Circuit board for a low-profile x16 PCIe card, carrying sixteen 8 GT/s lanes. Sizes in mm; x from the bracket end, y from the finger tips.

- Slot standard: at most 167.65 x 68.9, thickness 1.57; tab x 45 to 129.3, shoulder y 12.75; key 1.9 wide, 8.4 deep at x 57.15; 20° bevel.
- M3 bracket screws: (7.5, 9.1), (7.5, 53.3).
- Heat sink pins, for 3.0 to 3.2 holes: (62.64, 53.86), (104.36, 12.14).
- Socket pegs, 0.9 diameter, 5.7 either side in y of (72.2, 60.1) and of x 126.9 at y 60.1, 42.35 and 24.6.
- Seven header sites: three 0.64 square posts at 2.54 along y, centred on y 64.2, x 20.7 to 40.5 in steps of 3.3.
- A cable tie must anchor at the far top corner.

Inlet air reaches 55 °C. We build 20,000 a year.

The lanes and the slot decide most of this board. It is a low-loss glass-epoxy laminate, 1.57 mm thick, routed to the full 167.65 x 68.9 mm.

The lower bracket screw, at y 9.1, lies below the shoulder. A foot 15 mm long therefore runs down to y 4.5 and leaves 3 mm of board under the 3.2 mm hole. A second, 8 mm wide foot stands beside the tab.

The bevel is 1.3 mm deep on both faces and leaves a 0.62 mm tip to enter the slot. The tab's corners and the key's mouth have 0.5 mm chamfers.

Push-pin holes are 3.1 mm, the middle of their range. Header holes are 1.0 mm, because a 0.64 mm square post measures 0.91 mm across its corners. Peg holes are also 1.0 mm.

Two 3.6 x 1.7 mm slots, 12 mm apart, take the cable tie. Inside corners have a radius of 0.6 mm or more for the router. Three 0.4 mm holes sit near the far end.

CAD program (OpenSCAD, mm):

```openscad
// Board.

$fn = 96;

BOARD_L = 167.65;
BOARD_H = 68.9;
BOARD_T = 1.57;
SHOULDER_Y = 12.75;
FOOT_Y = 4.5;
FOOT_L = 15;
GUARD_X0 = 33.35;
GUARD_X1 = 41.35;
TAB_X0 = 45;
TAB_L = 84.3;
TAB_CHAMFER = 0.5;
KEY_X = 57.15;
KEY_W = 1.9;
KEY_DEPTH = 8.4;
BEVEL = 20;
BEVEL_DEPTH = 1.3;
CORNER_R = 1;
ROUTER_R = 0.6;
SCREW_X = 7.5;
SCREW_YS = [9.1, 53.3];
SCREW_HOLE = 3.2;
SCREWS = [for (y = SCREW_YS) [SCREW_X, y]];
TIE_X = 163.7;
TIE_YS = [54.2, 66.2];
TIE_L = 3.6;
TIE_W = 1.7;
TEST_AT = [166.2, 48.3];
TEST_PITCH = 1.5;
TEST_HOLE = 0.4;
CHIP_AT = [83.5, 33];  // under the middle of the heat sink
PIN_SPAN = 59;
PIN_HOLE = 3.1;
PIN_OFFSET = PIN_SPAN / 2 / sqrt(2);
PIN_PLACES = [[-PIN_OFFSET, PIN_OFFSET], [PIN_OFFSET, -PIN_OFFSET]];
PUSH_PINS = [for (p = PIN_PLACES) CHIP_AT + p];
PORT_X = 124;
PORT_Y = 60.1;
PORT_PITCH = 17.75;
TOP_PORT_X = 69.3;
PEG_X = 2.9;
PEG_Y = 5.7;
PEG_HOLE = 1;
PORTS = concat([[TOP_PORT_X, PORT_Y]], [for (k = [0:2]) [PORT_X, PORT_Y - k * PORT_PITCH]]);
PITCH = 2.54;
POST_HOLE = 1;
JUMPER_X = 24;
JUMPER_Y = 64.2;
JUMPER_PITCH = 3.3;
SHUNT_SIDES = [1, 1, 1, -1, -1, -1];
JUMPERS = [for (k = [0:len(SHUNT_SIDES) - 1]) [JUMPER_X + k * JUMPER_PITCH, JUMPER_Y]];
SPARE_JUMPER = [JUMPER_X - JUMPER_PITCH, JUMPER_Y];
eps = 0.1;

// Evenly spaced offsets about zero.
function row(count, pitch) = [for (k = [0:count - 1]) (k - (count - 1) / 2) * pitch];

// Points along an arc about (x, y), from angle a0 to angle a1.
function arc(x, y, r, a0, a1) =
    let (steps = ceil($fn * abs(a1 - a0) / 360))
    [for (k = [0:steps])
        let (a = a0 + (a1 - a0) * k / steps)
        [x + r * cos(a), y + r * sin(a)]];

module board_blank() {
    tab_x1 = TAB_X0 + TAB_L;
    key_x0 = KEY_X - KEY_W / 2;
    key_x1 = KEY_X + KEY_W / 2;
    gap = TAB_X0 - GUARD_X1;
    foot_cy = FOOT_Y + CORNER_R;
    router_cy = SHOULDER_Y - ROUTER_R;

    difference() {
        polygon(concat(
            // foot
            arc(CORNER_R, foot_cy, CORNER_R, 180, 270),
            arc(FOOT_L - CORNER_R, foot_cy, CORNER_R, 270, 360),
            arc(FOOT_L + ROUTER_R, router_cy, ROUTER_R, 180, 90),
            // guard
            arc(GUARD_X0 - ROUTER_R, router_cy, ROUTER_R, 90, 0),
            arc(GUARD_X0 + CORNER_R, foot_cy, CORNER_R, 180, 270),
            arc(GUARD_X1 - CORNER_R, foot_cy, CORNER_R, 270, 360),
            arc(GUARD_X1 + gap / 2, SHOULDER_Y - gap / 2, gap / 2, 180, 0),
            // tab, with its key slot
            [[TAB_X0, TAB_CHAMFER], [TAB_X0 + TAB_CHAMFER, 0],
             [key_x0 - TAB_CHAMFER, 0], [key_x0, TAB_CHAMFER]],
            arc(KEY_X, KEY_DEPTH - KEY_W / 2, KEY_W / 2, 180, 0),
            [[key_x1, TAB_CHAMFER], [key_x1 + TAB_CHAMFER, 0],
             [tab_x1 - TAB_CHAMFER, 0], [tab_x1, TAB_CHAMFER]],
            arc(tab_x1 + ROUTER_R, router_cy, ROUTER_R, 180, 90),
            // outer corners
            arc(BOARD_L - CORNER_R, SHOULDER_Y + CORNER_R, CORNER_R, 270, 360),
            arc(BOARD_L - CORNER_R, BOARD_H - CORNER_R, CORNER_R, 0, 90),
            arc(CORNER_R, BOARD_H - CORNER_R, CORNER_R, 90, 180)
        ));
        // ties
        for (y = TIE_YS)
            translate([TIE_X, y])
                offset(r = ROUTER_R)
                    square([TIE_L - 2 * ROUTER_R, TIE_W - 2 * ROUTER_R], center = true);
    }
}

holes = [
    [SCREW_HOLE, SCREWS],
    [PIN_HOLE, PUSH_PINS],
    [TEST_HOLE, [for (y = row(3, TEST_PITCH)) TEST_AT + [0, y]]],
    [POST_HOLE, [for (p = concat([SPARE_JUMPER], JUMPERS), dy = row(3, PITCH)) p + [0, dy]]],
    [PEG_HOLE, [for (p = PORTS, dy = [-PEG_Y, PEG_Y]) p + [PEG_X, dy]]]
];
drop = BEVEL_DEPTH * tan(BEVEL);

module board() {
    linear_extrude(BOARD_T)
        difference() {
            board_blank();
            for (h = holes, p = h[1])
                translate(p) circle(d = h[0]);
        }
}

module bevel_profile() {
    rise = eps * tan(BEVEL);
    polygon([[-eps, -rise], [BEVEL_DEPTH + eps, -rise], [-eps, drop + rise]]);
}

module bevels() {
    translate([TAB_X0 - eps, 0, 0])
        rotate([90, 0, 90])
            linear_extrude(TAB_L + 2 * eps) {
                bevel_profile();
                translate([0, BOARD_T]) mirror([0, 1]) bevel_profile();
            }
}

difference() {
    board();
    bevels();
}
```
